This is the first of three hollow shells in a painting robot's wrist: it turns with the roll axis and holds the drive of the next axis, which crosses the first 72 mm ahead of the rear seam, tilted 30°. At the rear it fits over a hub 150 mm across up to 28 mm, then 140 mm with an O-ring up to 38 mm. The hub has three radial M6 threads 20 mm from the seam, at 85°, 205° and 325°, and a 6 mm dowel standing 5 mm out at 180°, 6 mm from the seam. Angles count from the side to which the tilted axis leans, anticlockwise seen from the front. The forearm there is 182 mm across. On the tilted axis, measured from the crossing, the next shell begins at 45.5 mm, 144 mm across, with a seal 137 mm outside and 8 mm wide on a 125 mm spigot that reaches back to 37.5 mm. A reducer flange seats at 46.5 mm: 74 mm body, twelve M3 on 84 mm. Roll torque peaks at 98 N m. Grease inside, solvent wiping outside; 300 a year.

The outside has to pass smoothly from 182 mm to 144 mm while bending 30°, with room for a reducer and gears inside. That is a casting: A356 in sand over a bent core, machined afterwards along both axes and painted.

At the rear, bores of 150 and 140 mm slide over the hub, with a lead-in chamfer for the O-ring. Three M6 screws go in radially through counterbores that leave 7 mm of wall under their heads. A notch slips over the dowel. If that dowel took all the roll torque, it would see 98 / 0.0775 = 1.3 kN on 5 x 6 mm, about 42 MPa.

At the front, a raised ring seats the reducer, and a groove round it takes the seal. Under the groove 7.5 mm of wall is left. The sides behind are about 8 mm, but thin to about 5 mm on the inside of the bend, 39 mm from the seam, so the core must not shift that way. Even 5 mm all round would see only 0.5 MPa of shear from 98 N m. Two M10 ports on opposite sides let grease in and out, since the closed shell offers no other way.

CAD program (CadQuery, mm):

```python
"""Roll shell."""

import math
import cadquery as cq

ROLL_LEG = 72
BEND_LEG = 90
SLANT = 30  # between the R axis and the first bend axis
PLAY = 0.02  # on the width of the notch over the dowel
SLIP = 0.08  # on the diameter of pilots in milled seats
HUB_DOWEL = (6, 16)
PITCH = {3: 0.5, 10: 1.5}
CLEARANCE = {6: 6.6}
HEAD = {6: 10}
NOSE_R = 93
SEAM_R = 72
SEAM = BEND_LEG / 2 - 0.5  # a shell's edge from its crossing
B_SEAT = 46.5
B_REDUCER_PCD = 84
B_REDUCER_BODY = 74


def level(z, way=1):
    """A plane square to Z that looks up or down."""
    return cq.Plane((0, 0, z), (1, 0, 0), (0, 0, way))


def tilted(x, z, angle):
    """A plane that leans from Z towards X."""
    a = math.radians(angle)
    return cq.Plane((x, 0, z), (math.cos(a), 0, -math.sin(a)), (math.sin(a), 0, math.cos(a)))


def offset(plane, distance):
    return cq.Plane(plane.toWorldCoords((0, 0, distance)), plane.xDir, plane.zDir)


def polar(r, angle):
    return r * math.cos(math.radians(angle)), r * math.sin(math.radians(angle))


def radial(r, angle, z, frame=cq.Plane.XY()):
    """A plane that looks outward from the axis of a frame."""
    x, y = polar(1, angle)
    return cq.Plane(frame.toWorldCoords((r * x, r * y, z)), frame.zDir, frame.xDir * x + frame.yDir * y)


def spin(profile, plane=cq.Plane.XY()):
    """Revolves (r, z) points about the plane's normal."""
    section = cq.Plane(plane.origin, plane.xDir, plane.yDir * -1)
    return cq.Workplane(section).polyline(profile).close().revolve(360, (0, 0), (0, 1))


def recess(plane, d, depth, island=0, lead=0.8):
    """A round milled recess below a plane."""
    return spin([(island / 2, -depth), (d / 2, -depth), (d / 2, -lead), (d / 2 + lead, 0), (island / 2, 0)], plane)


def drilled(places, d, depth, tap=0, thread=0):
    """Pointed holes below the points of a workplane."""
    point = d / 2 / math.tan(math.radians(70))
    mouth = [(d / 2, -thread), (tap / 2, -thread), (tap / 2, 0)] if tap else [(d / 2, 0)]
    body = spin([(0, -depth - point), (d / 2, -depth), *mouth, (0, 0)]).val()
    return places.eachpoint(lambda loc: body.moved(loc), True)


def tapped(places, m, thread):
    return drilled(places, round(m - PITCH[m] + 0.01, 1), thread + 3 * PITCH[m], tap=m, thread=thread)


def zero_mark(plane, proud=0):
    """One of two gauge holes that stand in line across a seam when its axis is at zero."""
    return drilled(cq.Workplane(offset(plane, proud)), 4, 6 + proud)


def horn(rings):
    """Lofts a smooth bent body through (plane, radius) circles."""
    wires = [cq.Wire.makeCircle(r, plane.origin, plane.zDir) for plane, r in rings]
    return cq.Workplane(obj=cq.Solid.makeLoft(wires))


FIRST_SLANT = tilted(0, ROLL_LEG, SLANT)  # in the roll shell
ROLL_ANGLES, ROLL_DOWEL = (85, 205, 325), 180

SKIRT_D = 150
SPIGOT_L = 8
SEAM_SEAL = 137
ROLL_HUB_TOP = 28
ROLL_SCREW_Z = 20
ROLL_SCREW_R = 82
ROLL_STEP_D, ROLL_STEP_TOP = 140, 38  # the hub's O-ring lies on this step, beyond the screws and the notch

roll_shell_outside = horn([
    (level(0), NOSE_R - 2),
    (level(20), 89),
    (tilted(0, 44, 5), 83),
    (tilted(4, 71, 17), 75),
    (offset(FIRST_SLANT, 29), SEAM_R),
    (offset(FIRST_SLANT, SEAM), SEAM_R),
])

roll_shell_room = horn([
    (level(ROLL_STEP_TOP + 1), 76),
    (tilted(1, 54, 9), 72),
    (tilted(4, 71, 17), 67),
    (offset(FIRST_SLANT, 29), SEAM_R - 8),
]).union(cq.Workplane(level(-4)).circle((ROLL_STEP_D - 10) / 2).extrude(ROLL_STEP_TOP + 6))

ROLL_PLUGS = [radial(84, a, 50) for a in (100, -100)]  # grease in and out
ROLL_DOWEL_PROUD = 5
ROLL_NOTCH_DEPTH = 10

# It slides over the hub's dowel.
notch_width = HUB_DOWEL[0] + PLAY
roll_notch = (
    cq.Workplane("XY", origin=(*polar(SKIRT_D / 2, ROLL_DOWEL), 0))
    .slot2D(2 * ROLL_DOWEL_PROUD + 1 + notch_width, notch_width)
    .extrude(ROLL_NOTCH_DEPTH)
)

shell = (
    roll_shell_outside
    .union(cq.Workplane(offset(FIRST_SLANT, SEAM)).circle(98 / 2).extrude(B_SEAT - SEAM))
    .cut(roll_shell_room)
    .cut(recess(level(0, -1), SKIRT_D, ROLL_HUB_TOP))
    .cut(recess(offset(FIRST_SLANT, SEAM), SEAM_SEAL, SPIGOT_L, 98, 0.5))
    .cut(recess(offset(FIRST_SLANT, B_SEAT), B_REDUCER_BODY + SLIP, 19, lead=0.5))
    .cut(recess(level(ROLL_HUB_TOP, -1), ROLL_STEP_D, ROLL_STEP_TOP - ROLL_HUB_TOP + 2, lead=1.5))
    .cut(roll_notch)
)

case_screws = cq.Workplane(offset(FIRST_SLANT, B_SEAT)).polarArray(B_REDUCER_PCD / 2, 0, 360, 12)
shell = shell.cut(tapped(case_screws, 3, 6))
for port in ROLL_PLUGS:
    shell = shell.cut(tapped(cq.Workplane(port), 10, 15))

shell = shell.cut(zero_mark(radial(NOSE_R - 2, 0, 8)))
shell = shell.cut(zero_mark(radial(SEAM_R, 90, SEAM - 12, FIRST_SLANT), 0.5))

# Clearance holes, counterbored
for a in ROLL_ANGLES:
    seat = cq.Workplane(radial(NOSE_R - 2, a, ROLL_SCREW_Z))
    shell = shell.cut(seat.circle((HEAD[6] + 1) / 2).extrude(-(NOSE_R - 2 - ROLL_SCREW_R)))
    shell = shell.cut(drilled(seat, CLEARANCE[6], NOSE_R - SKIRT_D / 2 + 0.5))

result = shell
```
